- Fixed axle for a thin cutting wheel in a kitchen tool. A cook must be able to take it out with one screwdriver.
- Holder: an eye 9.5 mm wide with a 6.0 mm bore, curled from 2 mm strip. The curl leaves a gap of about 70 degrees along its whole length.
- A 1.0 mm slit divides the eye in the middle. The wheel runs in it, 0.8 mm thick with a 6.0 mm bore.
- Inserted from the right. From the left comes an M3 x 5 screw with a head 7 mm across and 1 mm high.
- However tight the screw, the eye must not be squeezed onto the wheel.
- The next axle, just as wide, comes within 12.8 mm, centre to centre.
- 12 N from the wheel; wet and floury.
- 250,000 a year.

If the screw pulled on the eye, it would close the slit. So the sleeve is 9.8 mm long under its head, 0.3 mm more than the eye, and the screw seats on the sleeve's end. At 5.8 mm across it has 0.2 mm of play in both eye and wheel.

With one screwdriver, something else has to stop the sleeve turning. A V-shaped nib under the head lies in the curl's gap. It is 3 mm long, within the right half of the eye (4.25 mm), so it never reaches the wheel.

The head is 8 mm across and 1 mm high. With the screw's head the axle is 11.8 mm wide, 1 mm less than the closest spacing.

The M3 thread runs 6.2 mm deep for a 5 mm screw, in a pilot hole 8 mm deep that leaves the tap room. The wall round the thread is 1.4 mm. I cold-head the piece from 304 stainless, nib included, then drill and tap it.

CAD program (CadQuery, mm):

```python
"""Axle sleeve. Longer than the arm is wide, so that the screw seats on it and can't pinch the wheel."""

from math import cos, radians, sin
import cadquery as cq

ARM_W = 9.5
ARM_T = 2
EYE_BORE = 3 * ARM_T
AXLE_PLAY = 0.2
SLEEVE_D, SLEEVE_L, SLEEVE_THREAD, SLEEVE_BORE = EYE_BORE - AXLE_PLAY, ARM_W + 0.3, 6.2, 8
NIB_ANGLE = 38
NIB_R = 0.4
NIB_L = 3
CAP_H = 1
CAP_R = 0.4
SLEEVE_CAP_D = 8
AXLE_M = 3
AXLE_P = 0.5
EDGE_R = 0.2


cap = (
    cq.Workplane("XY")
    .circle(SLEEVE_CAP_D / 2)
    .extrude(-CAP_H)
    .faces("<Z")
    .edges()
    .fillet(CAP_R)
    .faces(">Z")
    .edges()
    .fillet(EDGE_R)
)

sleeve = (
    cq.Workplane("XY")
    .circle(SLEEVE_D / 2)
    .extrude(SLEEVE_L)
    .faces(">Z")
    .edges()
    .fillet(EDGE_R)
)

r, a = SLEEVE_D / 2, radians(NIB_ANGLE)
nib = (
    cq.Workplane("XY")
    .polyline([(r * cos(a), -r * sin(a)), (r / cos(a), 0), (r * cos(a), r * sin(a))])
    .close()
    .extrude(NIB_L)
    .edges("|Z")
    .edges(">X")
    .fillet(NIB_R)
)

result = (
    cap.union(sleeve)
    .union(nib)
    .faces(">Z")
    .workplane()
    .cboreHole(AXLE_M - AXLE_P, AXLE_M, SLEEVE_THREAD, SLEEVE_BORE)
)
```
